A survey boat's switchgear and electronics are wired on the bench and put in through the hatch as one unit. Design the base of that unit, 150 a year. The datum is midway between its two M4 fixing screws, on top of two beams; x is to port, y aft.
- Screws at x = ±29. No fixing to the boat further aft can be reached once it is in.
- A bulkhead 3 mm thick has its near face at y = 180.5, with a level slot 59 x 3 mm, its middle 1 mm up.
- M4 points: x = -18 and 15 at y = 1 and 55; x = -44 at y = 13 and 45; x = ±47 at y = 59 and 159.
- Circuit board on M3 points: x = ±37 at y = 67 and 171.
- Three M12 sockets facing up, 36 mm high, at x = 43, y = -13, 6 and 25. Plugs are pushed in with up to 50 N.
- The hatch opening is 150 mm wide at its narrow end.
- A battery 90 mm wide stands in front, with its near face at y = -30. It is lifted out before the unit goes in or out.
- The unit weighs under 1.5 kg.

Only the front can be reached, so the back has to hold itself. A tongue 56 mm wide slides into the bulkhead's slot with 0.5 mm of play above and below, and two screws at the front finish the job. To take the unit out, first lift out the battery, which is only 7 mm from the shelf. Then slide the unit 8 mm forward to free the tongue, raise it, and bring it forward to the opening.

I fold the carrier from one 2 mm sheet of 5052 aluminium and anodise it. It is a channel 116 mm wide, which clears the hatch, with 16 mm lips. Clinched nuts and standoffs take the screws, so nothing has to be held from below.

On the port side the lip rises to a shelf for the three sockets. It folds inward, over the floor, and reaches forward past the floor's edge to bring the plugs under the opening. The shelf has to be bent before its wall, which then needs a gooseneck punch. A push of 50 N, 13 mm from the wall, bends the 41 mm wide fold at about 24 MPa. The foremost socket overhangs the fold's end; if only 15 mm of the fold works there, it is 65 MPa, which the sheet still bears.

The model, in CadQuery:

```python
"""Carrier. It is wired on the bench; the boat's small leads plug into the shelf on its port side, under the open hatch.
With the battery out, the carrier's leads off and its two screws out, it slides forward and lifts out. y is counted as in the boat: the brief's datum lies at y = 418, z = 0."""

import cadquery as cq

SIDES = (1, -1)  # port, starboard
CLEAR = {3: 3.4, 4: 4.5, 5: 5.5, 6: 6.6}
STRINGER_X = 29
TRAY_W = 116
TRAY_T = 2
TRAY_R = 2
LIP_H = 16
CARRIER_Y = (412, 597)
CARRIER_SCREW_Y = 418
TONGUE = (56, 8)
CARRIER_WINDOW = (44, 88, 10)
SHELF_X, SHELF_Y, SHELF_H, SHELF_SOCKET_X, SHELF_PORTS = 33, (395, 453), 36, 43, {"Payload": 405, "Deck": 424, "Probe": 443}  # y of each socket
FUSE_X = -18
CONTACTOR_X = 15
GEAR_Y = 446
GEAR_HOLES = 54
FEED_FUSE_AT = (-44, 447)
FEED_FUSE_HOLES = 32
POWER_HOLES = (74, 104)
POWER_Y = 537
SPACERS = (94, 100)
BOX_Y = 527
PANEL_HOLE_D = 12.4


def corners(size, y=0):
    """Four points, so far apart across and along."""
    return [(a * size[0] / 2, y + b * size[1] / 2) for b in (-1, 1) for a in SIDES]


GEAR_SCREWS = [(x, y + end * holes / 2) for x, y, holes in ((FUSE_X, GEAR_Y, GEAR_HOLES), (CONTACTOR_X, GEAR_Y, GEAR_HOLES), (*FEED_FUSE_AT, FEED_FUSE_HOLES)) for end in SIDES]
CLINCH_HOLE = {3: 4.2, 4: 5.4, 5: 6.4}
SHELF_SOCKETS = [(SHELF_SOCKET_X, y) for y in SHELF_PORTS.values()]
CARRIER_SCREWS = [(side * STRINGER_X, CARRIER_SCREW_Y) for side in SIDES]
CARRIER_NUTS = GEAR_SCREWS + corners(SPACERS, BOX_Y)


def plain_floor(width, fore, aft):
    """A flat so wide; y as in the boat."""
    return cq.Workplane("XY", origin=(0, fore, 0)).box(width, aft - fore, TRAY_T, centered=(True, False, False))


def carrier_floor(width):
    """The flat of the carrier, so wide, with its tongue; y as in the boat."""
    tongue = plain_floor(TONGUE[0], CARRIER_Y[1], CARRIER_Y[1] + TONGUE[1]).edges("|Z and >Y").chamfer(3)
    floor = plain_floor(width, *CARRIER_Y).union(tongue)
    for d, places in ((CLEAR[4], CARRIER_SCREWS), (CLINCH_HOLE[4], CARRIER_NUTS), (CLINCH_HOLE[3], corners(POWER_HOLES, POWER_Y))):
        floor = floor.cut(cq.Workplane("XY").pushPoints(places).circle(d / 2).extrude(TRAY_T))
    across, along, radius = CARRIER_WINDOW
    window = cq.Workplane("XY", origin=(0, POWER_Y, 0)).rect(across, along).extrude(TRAY_T).edges("|Z").fillet(radius)
    return floor.cut(window)


def channel(floor, fore, aft, high):
    """That floor with both sides folded up."""
    flat = TRAY_W - 2 * (TRAY_R + TRAY_T)
    along = aft - fore
    low_side = (True, False, False)
    inside = (
        cq.Workplane("XY", origin=(0, fore, TRAY_T))
        .box(TRAY_W - 2 * TRAY_T, along, high, centered=low_side)
        .edges("|Y and <Z")
        .fillet(TRAY_R)
    )
    return (
        cq.Workplane("XY", origin=(0, fore, 0))
        .box(TRAY_W, along, high, centered=low_side)
        .edges("|Y and <Z")
        .fillet(TRAY_R + TRAY_T)
        .cut(inside)
        .cut(cq.Workplane("XY", origin=(0, fore, 0)).box(flat, along, high, centered=low_side))
        .union(floor(flat))
    )


(fore, aft), wall, knee = SHELF_Y, TRAY_W / 2, SHELF_H - TRAY_T - TRAY_R
edge = wall - TRAY_T - TRAY_R
plate = cq.Workplane("XY", origin=(SHELF_X, fore, SHELF_H - TRAY_T)).box(edge - SHELF_X, aft - fore, TRAY_T, centered=False)
sockets = cq.Workplane("XY", origin=(0, 0, SHELF_H)).pushPoints(SHELF_SOCKETS).circle(PANEL_HOLE_D / 2).extrude(-TRAY_T)
shelf = (
    cq.Workplane("XZ", origin=(0, CARRIER_Y[0], 0))
    .moveTo(SHELF_X, SHELF_H - TRAY_T)
    .lineTo(edge, SHELF_H - TRAY_T)
    .tangentArcPoint((wall - TRAY_T, knee), relative=False)
    .lineTo(wall - TRAY_T, LIP_H)
    .lineTo(wall, LIP_H)
    .lineTo(wall, knee)
    .tangentArcPoint((edge, SHELF_H), relative=False)
    .lineTo(SHELF_X, SHELF_H)
    .close()
    .extrude(CARRIER_Y[0] - aft)
    .union(plate)
    .cut(sockets)
)
carrier = channel(carrier_floor, *CARRIER_Y, LIP_H).union(shelf)

result = carrier
```
